Two columns in each vacuum sensor head carry a bearing block above a base disc; each also surrounds a water tube. Heights are from the disc's rear face.

- Lower end: a 5.6 mm socket, 3 mm deep, in the disc.
- Upper end: a 5.6 mm socket in the block, its floor at 29.5 mm. The block rests there.
- A 4 mm water tube passes through the whole length; the joint at the disc must be helium-tight.
- A toothed wheel turns beside the column. Its tips reach 33.5 mm from its own axis, which is 36.7 mm from the column's, and it begins 1 mm above the disc.
- Side load from the gears: 3 N at 24 mm height.
- Vacuum, 130 °C bake.
- 600 pieces a year.

Height and alignment matter here more than strength. I turn the column from 304L, the same steel as a brazed frame would use, 32.3 mm long: 2.8 mm in the disc and 29.5 mm above it.

The outside is 5.5 mm and the bore 4.1 mm, which leaves 0.05 mm all round for braze at both the sockets and the tube. The wall is 0.7 mm. If one column took the whole side load, 3 N x 24 mm over a section modulus of 11.3 mm³ gives 6 MPa.

A small flare, 6.7 mm across, rests on the disc beyond the socket's edge and sets the height. For that the foot must stay off the socket's floor. A 3 mm foot would have no clearance in the 3 mm socket, and a slightly long foot or shallow socket would hold the flare off the disc. I make the foot 2.8 mm long; the 0.2 mm below it takes up an error of 0.1 mm in each. The flare has tapered away by 0.6 mm, below the wheel. Above that the column's 2.75 mm radius leaves 36.7 - 33.5 - 2.75 = 0.4 mm to the teeth.

The part in CadQuery (millimetres):

```python
"""Column. Sleeves a water tube, and carries the bearing block."""

import cadquery as cq

BRAZE = 0.1  # braze gap, on diameter
BASE_T = 7
TUBE_D = 4
SOCKET_H = 3
FOOT_L = SOCKET_H - 0.2  # stays off the socket's floor, so that the flare sets the height
COLUMN_D, COLUMN_FLARE, SADDLE_H = 5.5, 0.6, 8
BRIDGE_Z = 28.5
COLUMN_L = BRIDGE_Z + SADDLE_H - BASE_T

bore_r = (TUBE_D + BRAZE) / 2
column_r = COLUMN_D / 2

# Half section, turned about the column's axis
column = (
    cq.Workplane("XZ")
    .polyline(
        [
            (bore_r, -FOOT_L),
            (column_r, -FOOT_L),
            (column_r, 0),
            (column_r + COLUMN_FLARE, 0),
            (column_r, COLUMN_FLARE),
            (column_r, COLUMN_L),
            (bore_r, COLUMN_L),
        ]
    )
    .close()
    .revolve(360, (0, 0, 0), (0, 1, 0))
)

result = column
```
